- Gives the view through a small telescope its sharp round edge, and also clamps the eyepiece lenses in their cell.
- Datum: the flat front face of the first eyepiece lens, 15 mm across, 13.3 clear.
- The image that the eye looks at lies 12.0 ahead of the datum, at 0.147 of the work's size. At least 45 mm of the work must be seen.
- The cell's thread, 16 × 0.5, runs from 0.5 to 4.8 ahead.
- Prisms begin 15.4 ahead; the barrel's bore around is at least 18.5.
- Tightening squeezes a soft seal behind the lenses, so the pressure must be even all round.
- No glints: light crosses it at a slant.
- 8,000 a year.

One piece can do both jobs, since the image lies only 12 mm ahead of the lens. It is a threaded ring that continues as a thin tube, with the stop at its far end. I turn it from 6061-T6 bar and anodise it matt black, since a glossy black still glints at a slant.

The nose, 14.9 mm across, bears squarely on the lens's rim. The thread follows, up to 5 mm, and the tube runs on to 12.1 mm. Inside it is 13.3 mm wide, as wide as the lens's clear part.

The hole is 7.6 mm: 7.6 / 0.147 = 51.7 mm of the work, with some margin over 45. Its edge is only 0.2 mm long, centred on the image plane, and opens at 45° toward the eye. A thick edge would look blurred and catch light.

Two slots in the front face, 1.2 mm wide and 0.8 mm deep, take the key that tightens it.

CAD program (CadQuery, mm):

```python
"""Field stop."""

import cadquery as cq

LEAD = 0.35
PLAY = 0.05  # all round: the nose and the tube are this much smaller than the lens
SLOT_KEY_W, SLOT_KEY_H = 1.2, 0.8  # slots for the ring key
EYE_LENS_D = 15
EYE_LENS_CLEAR = 13.3
NOSE_L = 1.3
STOP_THREAD, STOP_THREAD_TO, STOP_L, STOP_D, STOP_WALL, STOP_LAND, STOP_SLOT_AT = 16, 5, 12.1, 7.6, 1.6, 0.2, 6.4
STOP_TUBE_D = EYE_LENS_D - 2 * PLAY


def ring_outline(thread, glass_d, length):
    """The outside of a threaded ring, from the nose that bears on the glass."""
    return [(glass_d - 2 * PLAY, 0), (glass_d - 2 * PLAY, NOSE_L), (thread - 2 * LEAD, NOSE_L), (thread, NOSE_L + LEAD), (thread, length)]


STOP_OUT = [*ring_outline(STOP_THREAD, EYE_LENS_D, STOP_THREAD_TO), (STOP_TUBE_D, STOP_THREAD_TO), (STOP_TUBE_D, STOP_L)]
STOP_IN = [(EYE_LENS_CLEAR, 0), (EYE_LENS_CLEAR, STOP_L - STOP_WALL), (STOP_D + 2 * (STOP_WALL - STOP_LAND), STOP_L - STOP_WALL),
           (STOP_D, STOP_L - STOP_LAND), (STOP_D, STOP_L)]


def section(outside, inside):
    """The half section between two outlines."""
    return cq.Workplane("XZ").polyline([(d / 2, z) for d, z in outside + inside[::-1]]).close()


slots = (
    cq.Workplane("XY", origin=(0, 0, STOP_L))
    .polarArray(STOP_SLOT_AT + 1, 0, 360, 2)
    .slot2D(2 + SLOT_KEY_W, SLOT_KEY_W)
    .extrude(-SLOT_KEY_H)
)
stop = section(STOP_OUT, STOP_IN).revolve(360, (0, 0, 0), (0, 1, 0)).cut(slots)

result = stop
```
